This link joins an exoskeleton's base to the unit that stops the thumb.

Datum: middle of its hub, z along the swing axis, y along the link.

- Swing shaft: 6 mm seat, flat 2.75 mm from the axis toward +y, turns with the link. The hub's gap is 8.8 mm high, 5.2 mm radius. Its ends stop a neck 7 mm wide.
- Roll shaft: axis through (0, 45, 2), turned 7 degrees toward +x. Journal 4.94 × 14 mm, entering from the far end. A 2 mm pin stands out of its underside; it must keep the shaft in and stop it at ±30 degrees.
- Roll sensor at the far end: board 0.8 mm thick, 11 mm round with a 17.4 mm tail, under a screwed lid.
- Thumb root: 22 mm thick, centre (7, 44, −22), its back 30 degrees from +z toward −x, its length along (−0.30, 0.94, −0.17). It needs a rest and a 5.5 × 1 mm strap.
- Load: 1 N m about x, in a grasp.
- 50 a year.

Swing and roll are free, so only the moment about x bends the link. The neck has to be 7 mm wide for the stops, and I make it as high as the hub, 8.4 mm: 1000 / (7 × 8.4² / 6) = 12 MPa. Past the neck the link flares to 13.2 × 14 mm, which gives room for the roll bearing.

That bearing is a reamed 5 mm bore. On the 14 mm journal the moment makes at most 1000 / (5 × 14² / 6) = 6 MPa. The shaft's pin swings in a slot of the underside, so one pin both retains and stops it.

The sensor's pocket is at the mouth of the bore, with its tail leaned 30 degrees. The saddle hangs on a stem under the head, with an 11 mm radius and a tunnel 6.3 × 1.4 mm for the strap. Grooves and a dimple mark the head's outer edge.

Sintering in PA12 gives hub, skewed saddle and pockets in one piece. The hub's D hole is broached.

CAD program (FreeCAD, mm):

```python
"""Thumb link. From its hub to the head, which holds the roll shaft and its sensor; the saddle under the head lies on the root of the thumb."""

import math
import FreeCAD as App
import Part
from FreeCAD import Vector

PLAY = 0.2  # beside printed hubs and sliders
ROOM = 0.15  # round boards and bought parts
LEAD_IN = 0.3
PILOT_D = 1.25
SHORT_SCREW = 6
PIN_D = 2
SPREAD = {"index": (13, -10, 20), "middle": (4, -15, 15), "ring": (-13, -20, 10), "little": (-22, -28, 2), "thumb": (0, -30, 30)}
STOUT_SEAT, STOUT_FLAT = 6, 2.75  # a stout shaft takes a lock's moment across its axis, with 14 MPa in its hub
SHAFT_TIGHT = 0.08
ROLL_BORE = 5
ROLL_L = 14
ROLL_STEP = 0.5
ROLL_PIN_BACK = 10.5
ROLL_HUB_Y = (3.5, 12.5)
POT_R = 5.5
POT_H = 2.1
POT_TAB_W = 5.6
POT_PAD_X = 6.2
CARRIER_T, CARRIER_L, CARRIER_BACK = 0.8, 17.4, (4, 1.6)  # back edge from the axis: at the sensor, at the tail
CARRIER_SCREW_AT, CARRIER_BOSS_D, CLAMP_GAP = (16.2, 2.6), 3.3, 0.15  # the tail forks round the boss of its lid's screw; the lid's rim stands off, so that the screw clamps the board
SOCKET_AT = (10.8, 4.8)  # middle of the socket's mouth on the carrier
SOCKET_H = 2.9
SOCKET_PITCH = 1
PAD_H = 0.5
LID_T = 1.8
SEAM_W = 0.6
SEAM_DEPTH = 0.3
STOUT_HUB_R = 5
STOUT_HUB_T = 8.4
HOUSING_H = 19
HOUSING_R = 6.6
HOUSING_FRONT = (5.2, 2.7)
GROOVE_PITCH = 1.4
SADDLE_R = {"index": 6.5, "finger": 8, "thumb": 8, "root": 11}
SADDLE_T = 3.2
SADDLE_SKIN = 0.9
SADDLE_L = 10
SADDLE_EDGE = 0.5
STRAP_W = 5.5
THUMB_L, THUMB_LIFT, THUMB_KINK, THUMB_Z, THUMB_FLARE, THUMB_NECK = 45, 2, -7, (-7.5, 6.5), (7.6, 13), 7
ROLL_HOUSING_L, ROLL_LEAN, ROLL_GROOVES, ROLL_DIMPLE = 8, 30, 5, (16.5, 2.5)  # the link's head, which holds the roll sensor; its outer edge is ribbed
ROOT_SADDLE_AT, ROOT_SADDLE_TURN, ROOT_SADDLE_ANGLE, ROOT_STEM = (7, 44, -22), (0, -30, 20), 35, 7
POT_DEPTH = CARRIER_T + POT_H + ROOM  # from a carrier's underside to the bearing
LID_FACE, SEAT_FACE = -PAD_H, CLAMP_GAP - PAD_H  # the lid's face and the housing's, from the carrier's underside
ROLL_CARRIER_Y = ROLL_HUB_Y[0] - 2 * PLAY - LID_T + LID_FACE
ROLL_MOUTH_Y = ROLL_CARRIER_Y - POT_DEPTH
X = Vector(1, 0, 0)
Y = Vector(0, 1, 0)
Z = Vector(0, 0, 1)


def pos(x, y, z):
    return App.Placement(Vector(x, y, z), App.Rotation())


def rot(x, y, z):
    return App.Placement(Vector(), App.Rotation(X, x) * App.Rotation(Y, y) * App.Rotation(Z, z))


def offset(plane, distance):
    return plane * pos(0, 0, distance)


XY = pos(0, 0, 0)
XZ = rot(90, 0, 0)
YZ = App.Placement(Vector(), App.Rotation(Y, Z, X, "ZXY"))
THUMB_HEAD = pos(0, THUMB_L, THUMB_LIFT) * rot(0, 0, THUMB_KINK)
THUMB_SEAT = THUMB_HEAD * rot(0, -ROLL_LEAN, 0) * offset(XZ, -ROLL_CARRIER_Y)
ROOT_SADDLE = pos(*ROOT_SADDLE_AT) * rot(*ROOT_SADDLE_TURN)


def polar(r, angle):
    return Vector(r * math.cos(math.radians(angle)), r * math.sin(math.radians(angle)), 0)


def about(middle, size):
    return middle - size / 2, middle + size / 2


def line(a, b):
    return Part.LineSegment(a, b).toShape()


def raise_face(plane, edges, depth):
    face = Part.Face(Part.Wire(edges))
    return face.extrude(Vector(0, 0, depth)).transformed(plane.toMatrix())


def prism(plane, points, depth):
    corners = [Vector(*p) for p in points]
    return raise_face(plane, Part.makePolygon(corners + corners[:1]).Edges, depth)


def bore(part, holes):
    """Holes (mouth, way, diameter, depth, kind). Bearings and press fits have a lead-in and are reamed after printing; screw pilots stay as printed."""
    for at, along, d, depth, kind in holes:
        part = part.cut(Part.makeCylinder(d / 2, depth, at, along))
        if kind != "pilot":
            part = part.cut(Part.makeCone(d / 2 + LEAD_IN, d / 2, LEAD_IN, at, along))
    return part


def d_hole(seat, flat, depth):
    """Press fit for a shaft's flatted seat; the flat faces y."""
    hole = Part.makeCylinder((seat - SHAFT_TIGHT) / 2, depth, Vector(0, 0, -depth / 2))
    hole = hole.cut(Part.makeBox(seat, seat, depth + 2, Vector(flat, -seat / 2, -depth / 2 - 1)))
    tools = [hole.rotated(Vector(), Z, 90)]
    for way in (1, -1):
        at = Vector(0, 0, way * (depth / 2 - LEAD_IN))
        tools.append(Part.makeCone(seat / 2 + 0.1 - LEAD_IN, seat / 2 + 0.1, LEAD_IN, at, Vector(0, 0, way)))
    return tools


def swing_room(plane, hub_r, bar_t, low, high, width, reach):
    """The slot in which a hub turns; the bar meets its ends at the angles low and high, and the hub goes in midway between them."""
    first, last = polar(bar_t / 2, low - 90), polar(bar_t / 2, high + 90)
    fan = [polar(reach * 1.2, low + (high - low) * k / 4) for k in range(5)]
    base = offset(plane, -width / 2)
    room = prism(base, [first, first + polar(reach, low), *fan, last + polar(reach, high), last], width)
    return room.fuse(Part.makeCylinder(hub_r + PLAY, width).transformed(base.toMatrix())).removeSplitter()


def sector(plane, radii, angles, depth):
    inner, outer = radii
    start, end = angles
    middle = (start + end) / 2
    edges = [
        Part.Arc(polar(outer, start), polar(outer, middle), polar(outer, end)).toShape(),
        line(polar(outer, end), polar(inner, end)),
        Part.Arc(polar(inner, end), polar(inner, middle), polar(inner, start)).toShape(),
        line(polar(inner, start), polar(outer, start)),
    ]
    return raise_face(plane, edges, depth)


def keyhole(plane, radius, length, back, depth):
    """The outline of a carrier board, and of what encloses it."""
    # The back edge leaves the circle at x
    slope = (back[0] - back[1]) / length
    a, b, c = 1 + slope**2, back[0] * slope, back[0] ** 2 - radius**2
    x = (b + math.sqrt(b**2 - a * c)) / a
    top, leave = Vector(0, radius, 0), Vector(x, slope * x - back[0], 0)
    tail_back, tail_top = Vector(length, -back[1], 0), Vector(length, radius, 0)
    edges = [
        Part.Arc(top, Vector(-radius, 0, 0), leave).toShape(),
        line(leave, tail_back),
        line(tail_back, tail_top),
        line(tail_top, top),
    ]
    return raise_face(plane, edges, depth)


def socket_width(ways):
    return (ways + 2) * SOCKET_PITCH


def pot_room(plane):
    width = POT_TAB_W + 2 * ROOM
    room = Part.makeCylinder(POT_R + ROOM, POT_H + ROOM)
    room = room.fuse(Part.makeBox(POT_PAD_X + 1.3, width, POT_H + ROOM, Vector(0, -width / 2, 0)))
    return room.removeSplitter().transformed(plane.toMatrix())


def socket_window(plane, depth):
    left, right = about(SOCKET_AT[0], socket_width(3) + 4 * ROOM)
    return prism(plane, [(left, -1), (right, -1), (right, HOUSING_R + 1), (left, HOUSING_R + 1)], depth)


def sensor_seat(seat):
    """Pockets for a carrier board with its sensor and socket, and the boss in the fork of its tail."""
    face = offset(seat, SEAT_FACE)
    pocket = keyhole(face, POT_R + ROOM, CARRIER_L + ROOM, [b + ROOM for b in CARRIER_BACK], CARRIER_T - SEAT_FACE)
    boss = Part.makeCylinder(CARRIER_BOSS_D / 2, CARRIER_T - CLAMP_GAP, Vector(*CARRIER_SCREW_AT, CLAMP_GAP))
    return [
        pocket.cut(boss.transformed(seat.toMatrix())),
        pot_room(offset(seat, CARRIER_T)),
        socket_window(face, CARRIER_T - SEAT_FACE + SOCKET_H + ROOM),
    ]


def saddle_plane(place, length):
    return place * offset(XZ, -length / 2)


def saddle(place, radius, angle):
    arch = sector(saddle_plane(place, SADDLE_L), (radius, radius + SADDLE_T), about(90, 2 * angle), SADDLE_L)
    return arch.makeFillet(SADDLE_EDGE, arch.Edges)


def strap_tunnel(place, radius):
    width = STRAP_W + 4 * PLAY
    return sector(saddle_plane(place, width), (radius + SADDLE_SKIN, radius + SADDLE_T - SADDLE_SKIN), (0, 180), width)


def thumb_link_holes():
    along = THUMB_SEAT.Rotation.multVec(Z)
    return [
        (THUMB_SEAT.multVec(Vector(0, 0, POT_DEPTH)), along, ROLL_BORE, 2 * PLAY + ROLL_STEP + ROLL_L, "ream"),
        (THUMB_SEAT.multVec(Vector(*CARRIER_SCREW_AT, SEAT_FACE)), along, PILOT_D, SHORT_SCREW, "pilot"),
    ]


(low, top), (neck_end, flare_end), radius = THUMB_Z, THUMB_FLARE, SADDLE_R["root"]
neck, hub, wide, face_y = THUMB_NECK / 2, STOUT_HUB_T / 2, HOUSING_R, ROLL_CARRIER_Y - SEAT_FACE
end, head_low = THUMB_L + face_y - ROLL_HOUSING_L + 1, low - THUMB_LIFT

stem = Part.makeBox(ROOT_STEM, SADDLE_L, ROOT_STEM, Vector(-ROOT_STEM / 2, -SADDLE_L / 2, radius + 1.5))
stem = stem.transformed(ROOT_SADDLE.toMatrix())
stem = stem.cut(Part.makeBox(40, 40, 20, Vector(-20, ROOT_SADDLE_AT[1] - 20, low + 1)))

body = prism(offset(XY, low), [(neck, 0), (neck, neck_end), (wide, flare_end), (wide, end), (-wide, end), (-wide, flare_end), (-neck, neck_end), (-neck, 0)], top - low)
body = body.common(prism(offset(YZ, -wide), [(0, -hub), (neck_end, -hub), (flare_end, low), (end, low), (end, top), (flare_end, top), (neck_end, hub), (0, hub)], 2 * wide))

head_w = 2 * wide - 2 * ROOM
head = Part.makeBox(head_w, ROLL_HOUSING_L, -head_low, Vector(-head_w / 2, face_y - ROLL_HOUSING_L, head_low))

link = stem
for part in (
    saddle(ROOT_SADDLE, radius, ROOT_SADDLE_ANGLE),
    body,
    Part.makeCylinder(STOUT_HUB_R, STOUT_HUB_T, Vector(0, 0, -hub)),
    head.transformed(THUMB_HEAD.toMatrix()),
    keyhole(offset(THUMB_SEAT, SEAT_FACE), HOUSING_R, HOUSING_H, HOUSING_FRONT, ROLL_HOUSING_L),
):
    link = link.fuse(part).removeSplitter()

cuts = []
for k in range(ROLL_GROOVES):
    groove = offset(THUMB_SEAT, CARRIER_T + ROOM + k * GROOVE_PITCH - SEAM_W / 2)
    cuts.append(sector(groove, (wide - SEAM_DEPTH, wide + 1), (90, 180 - ROLL_LEAN), SEAM_W))
dimple = Part.makeCylinder(PIN_D / 2, SEAM_DEPTH, Vector(ROLL_DIMPLE[0], wide, ROLL_DIMPLE[1]), Vector(0, -1, 0))
cuts.append(dimple.transformed(THUMB_SEAT.toMatrix()))
cuts.append(strap_tunnel(ROOT_SADDLE, radius))
cuts += sensor_seat(THUMB_SEAT)
# The roll shaft's pin swings in a slot of the underside, which keeps the shaft in and stops it at both ends
slot = THUMB_HEAD * App.Placement(Vector(0, ROLL_MOUTH_Y - ROLL_PIN_BACK, 0), App.Rotation(Vector(0, 0, -1), Vector(-1, 0, 0), Y, "ZXY"))
cuts.append(swing_room(slot, PIN_D / 2, PIN_D, *SPREAD["thumb"][1:], PIN_D + 2 * ROOM, reach=-head_low))
cuts += d_hole(STOUT_SEAT, STOUT_FLAT, STOUT_HUB_T)
for tool in cuts:
    link = link.cut(tool)
link = bore(link, thumb_link_holes())

result = link.removeSplitter()
Part.show(result)
```
